Three of these hold a live brass brush plate off a steel bearing cap, so that no welding current can pass through the bearing. The plate's near face must stand 36 mm from the cap. The plate is 10 mm thick and has 14 mm holes, and an M8 screw runs through each post into the cap, with an insulating washer on the plate's far side. The screw is tightened to 3 N m, and the brushes push on each post's screw with about 23 N. A turning ring passes 25.5 mm from each screw's axis. The insulation must also keep the screw from touching the plate. Dust settles there; a year's build takes 240.

Spacer and sleeve are one piece, so the screw cannot touch the plate if a loose bush is forgotten. The body is 22 mm in diameter and 36 mm long, and leaves 14.5 mm to the turning ring. A nose of 13.6 mm enters the plate's 14 mm hole. It is 9.5 mm long, 0.5 less than the plate's thickness, so the washer clamps the plate and not the nose.

A 9 mm bore clears the M8 screw. At 3 N m the screw pulls about 1.9 kN; on the 192 mm² where shoulder and plate meet that is 10 MPa, which phenolic laminate bears without creeping loose. The post is turned from laminate rod, drilled and parted off in one chucking.

The part in FreeCAD (millimetres):

```python
"""Insulator post."""

import math
import FreeCAD as App
import Part
from FreeCAD import Vector

CLEAR = {6: 7, 8: 9, 10: 11, 12: 13.5, 16: 18, 20: 22}
POST_D = 22
POST_L = 36
SLEEVE_D = 13.6
BRUSH_PLATE_T = 10
POST_SECTION = (
    [(POST_D, 0), (POST_D, POST_L, 0.5), (SLEEVE_D, POST_L), (SLEEVE_D, POST_L + BRUSH_PLATE_T - 0.5, 0.5)],
    [(CLEAR[8], 0), (CLEAR[8], POST_L + BRUSH_PLATE_T - 0.5)])


def chamfered(section):
    """The outside and the inside as (radius, z), each chamfer worked into two corners."""
    outside, inside = section
    loop = [(p[0] / 2, p[1], p[2] if len(p) > 2 else 0) for p in outside + inside[::-1]]
    corners = []
    for k, (r, z, c) in enumerate(loop):
        beside = [(q[0] - r, q[1] - z) for q in (loop[k - 1], loop[(k + 1) % len(loop)])]
        corners.append([(r + c * a / math.hypot(a, b), z + c * b / math.hypot(a, b)) for a, b in beside] if c else [(r, z)])
    return sum(corners[:len(outside)], []), sum(corners[len(outside):], [])[::-1]


def half_section(section):
    outside, inside = chamfered(section)
    points = [Vector(r, 0, z) for r, z in outside + inside[::-1]]
    return Part.Face(Part.makePolygon(points + points[:1]))


section = POST_SECTION

result = half_section(section).revolve(Vector(0, 0, 0), Vector(0, 0, 1), 360)
Part.show(result)
```
